Between a robot's wrist joint and the round housing of its tool drive we need a connecting piece that also covers the housing. Quantity is 200 a year.

Put the origin on the wrist's pitch axis, z up, tool axis downwards, sizes in mm. Above, the joint has a flat at z = -33 with M4 threads at x = ±13, y = ±15. Below, the housing's top face is at z = -58.5. It is 84 across, with a 66 bore and four 3.4 holes from below at radius 37, at ±60 and ±135 degrees from x. A motor plate lies on the same face, with its edge at x = 27.2.

A cable tube, 6.4 across, rises on the tool axis to z = -56, and its wires go on upwards. The wrist folds 110 degrees, bringing the forearm towards the -x edge. The piece passes up to 23 N m.

The piece joins two bolt patterns 25.5 mm apart and must carry 23 N m, so I mill it in one from aluminium 6061-T6 and anodise it.

The lid is 8.5 thick and follows the 84 housing, cut off at x = 26.4, 0.8 short of the motor plate. A rim of 65.95, 1.5 deep, centres it in the 66 bore. Blind M3 threads, 6 deep, take the housing's screws, so the top stays closed.

A neck of 40 x 50 rises to the joint. Four M4 x 25 go up through it, with heads sunk from below, where they are reached before the housing goes on. They clamp 19 mm. The wires pass through a 28 bore, which clears the cable tube and still leaves 1.9 mm beside the screw heads' counterbores. The top edge at -x is cut on a slant, for more room to the folded forearm.

The part in build123d (millimetres):

```python
"""Wrist lid."""

import math
from dataclasses import dataclass, replace
from build123d import *

Z = Vector(0, 0, 1)
HERE = Location()
FLIP = Rot(180, 0, 0)
SIDE = Plane.XZ.location  # sketch in x, z; depth toward -y
CUT = Mode.SUBTRACT


def facing(point, normal, x_dir=None):
    """A frame at point whose z is normal."""
    return Plane(origin=point, x_dir=x_dir, z_dir=normal).location


def grid(xs, ys, zs, normal=Z):
    return [facing((x, y, z), normal) for x in xs for y in ys for z in zs]


def both(size, middle=0):
    return middle - size, middle + size


PITCH = {2: 0.4, 2.5: 0.45, 3: 0.5, 4: 0.7, 5: 0.8, 6: 1.0, 8: 1.25}
TAP_DRILL = {2: 1.6, 2.5: 2.05, 3: 2.5, 4: 3.3, 5: 4.2, 6: 5.0, 8: 6.8}
CLEARANCE = {2: 2.4, 2.5: 2.9, 2.9: 3.4, 3: 3.4, 4: 4.5, 5: 5.5, 6: 6.6, 8: 9}
COUNTERBORE = {2: 4.4, 2.5: 5.2, 2.9: 7, 3: 6.2, 4: 7.8, 5: 9.5, 6: 11, 8: 14.5}
CAP, SUNK, BUTTON, TAPPING = "ISO4762", "ISO10642", "ISO7380", "TAPPING"
SLIP = 0.05


@dataclass(frozen=True)
class Screws:
    """One screwed joint, with thread lock in metal. Its seats lie on the tapped face, z toward the heads; grip is the length clamped."""
    m: float
    length: float
    grip: float
    seats: list
    head: str = CAP
    reach: float = 2  # how deep the head lies

    def at(self, *frames):
        return replace(self, seats=[frame * seat for frame in frames for seat in self.seats])

    @property
    def standard(self):
        return f"{self.head} {'' if self.head == TAPPING else 'M'}{self.m:g}x{self.length:g}"

    @property
    def name(self):
        kind = {CAP: "Cap", SUNK: "Countersunk", BUTTON: "Button", TAPPING: "Tapping"}[self.head]
        return f"{kind} screw {self.standard.split()[1]}"


TOOL_BELT = 47.3
LID_END = 26.4
BELT_ROOM_D = 66
WRIST_NECK = -33
LID_Z = (-58.5, -50)
WRIST_BODY_D = 84
SLEEVE_D = 30
NECK_SCREWS = Screws(4, 25, 19, grid(both(13), both(15), [WRIST_NECK], -Z))
WRIST_LID_SCREWS = Screws(3, 30, 25, [Rot(0, 0, a) * Pos(37, 0, -LID_Z[0]) for a in both(60) + both(135)], reach=30).at(FLIP)


def rod(d, z0, z1, *at, mode=Mode.ADD):
    with Locations(*[frame * Pos(0, 0, (z0 + z1) / 2) for frame in at or [HERE]]):
        Cylinder(d / 2, abs(z1 - z0), mode=mode)


def bore(d, z0, z1, *at):
    rod(d, z0, z1, *at, mode=CUT)


def block(xs, ys, zs, mode=Mode.ADD):
    with Locations(tuple(sum(span) / 2 for span in (xs, ys, zs))):
        Box(*(abs(b - a) for a, b in (xs, ys, zs)), mode=mode)


def slab(face, z0, z1, at=HERE, mode=Mode.ADD):
    extrude(at * Pos(0, 0, min(z0, z1)) * face, abs(z1 - z0), dir=Plane(at).z_dir, mode=mode)


def outline(points, radius=0):
    face = Face(Wire.make_polygon(points))
    return face.fillet_2d(radius, face.vertices()) if radius else face


def oblong(xs, ys, radius=0):
    return outline([(xs[0], ys[0]), (xs[1], ys[0]), (xs[1], ys[1]), (xs[0], ys[1])], radius)


def wrap(*circles):
    """The face inside a band drawn counterclockwise round circles (x, y, r) and corners (x, y)."""
    circles = [(Vector(c[0], c[1]), c[2] if len(c) > 2 else 0) for c in circles]
    pairs = list(zip(circles, circles[1:] + circles[:1]))
    normals = [math.atan2((q - p).Y, (q - p).X) - math.acos((r - s) / (q - p).length) for (p, r), (q, s) in pairs]
    edges = []
    for k, ((p, r), (q, s)) in enumerate(pairs):
        start, sweep = normals[k - 1], (normals[k] - normals[k - 1]) % math.tau
        ways = [Vector(math.cos(start + sweep * f), math.sin(start + sweep * f)) for f in (0, 0.5, 1)]
        if r:
            edges.append(Edge.make_three_point_arc(*(p + way * r for way in ways)))
        edges.append(Edge.make_line(p + ways[2] * r, q + ways[2] * s))
    return Face(Wire(edges))


def turned(*corners, at=HERE, mode=Mode.ADD):
    """Revolves a profile of (diameter, z) corners; a third number chamfers that corner."""
    spots, points = [Vector(c[0] / 2, 0, c[1]) for c in corners], []
    for k, (corner, p) in enumerate(zip(corners, spots)):
        neighbours = spots[k - 1], spots[(k + 1) % len(spots)]
        points += [p + (q - p).normalized() * corner[2] for q in neighbours] if len(corner) > 2 else [p]
    revolve(at * outline(points), Axis(at.position, Plane(at).z_dir), mode=mode)


def ring(od, bore_d, z0, z1, at=HERE, mode=Mode.ADD):
    turned((bore_d, z0), (od, z0), (od, z1), (bore_d, z1), at=at, mode=mode)


def clearance(screws, sunk=0):
    """The holes in the clamped piece; sunk is the depth of a counterbore."""
    d = CLEARANCE[screws.m]
    bore(d, -0.3, screws.grip, *screws.seats)
    if screws.head == SUNK:
        head = 2.24 * screws.m + 1
        with Locations(*[s * Pos(0, 0, screws.grip + 0.5 - (head - d) / 4) for s in screws.seats]):
            Cone(d / 2, head / 2, (head - d) / 2, mode=CUT)
    elif sunk:
        bore(COUNTERBORE[screws.m], screws.grip, screws.grip + sunk, *screws.seats)


def thread_depth(screws):
    return math.ceil(screws.length - screws.grip + 1.5 * PITCH[screws.m])


def tapped(screws, through=0):
    """Threads at their major diameter: through a wall of that thickness, or blind with the core drilled on."""
    depth = through or thread_depth(screws)
    bore(screws.m, -depth, 0.1, *screws.seats)
    if not through:
        bore(TAP_DRILL[screws.m], -depth - 2 * PITCH[screws.m], -depth, *screws.seats)


def rim(builder, axis, end=-1):
    """The outer edges of the last face along an axis."""
    return builder.faces().filter_by(axis).sort_by(axis)[end].outer_wire().edges()


def wrist_plan():
    return wrap((0, 0, WRIST_BODY_D / 2), (TOOL_BELT, 0, SLEEVE_D / 2 + 2))


with BuildPart() as lid:
    slab(wrist_plan(), *LID_Z)
    chamfer(rim(lid, Axis.Z), 1.2)
    ring(BELT_ROOM_D - SLIP, BELT_ROOM_D - 5, LID_Z[0] - 1.5, LID_Z[0])  # centres the wrist body
    block((LID_END, WRIST_BODY_D), both(50), both(20, LID_Z[0]), CUT)
    slab(outline([(-50, LID_Z[0] - 1), (-33, LID_Z[1]), (-50, LID_Z[1])]), *both(50), SIDE, CUT)  # clears the forearm
    slab(oblong(both(20), both(25), 10), LID_Z[1], WRIST_NECK)
    bore(28, LID_Z[0], WRIST_NECK)
    clearance(NECK_SCREWS, 7)
    tapped(WRIST_LID_SCREWS)

result = lid.part
```
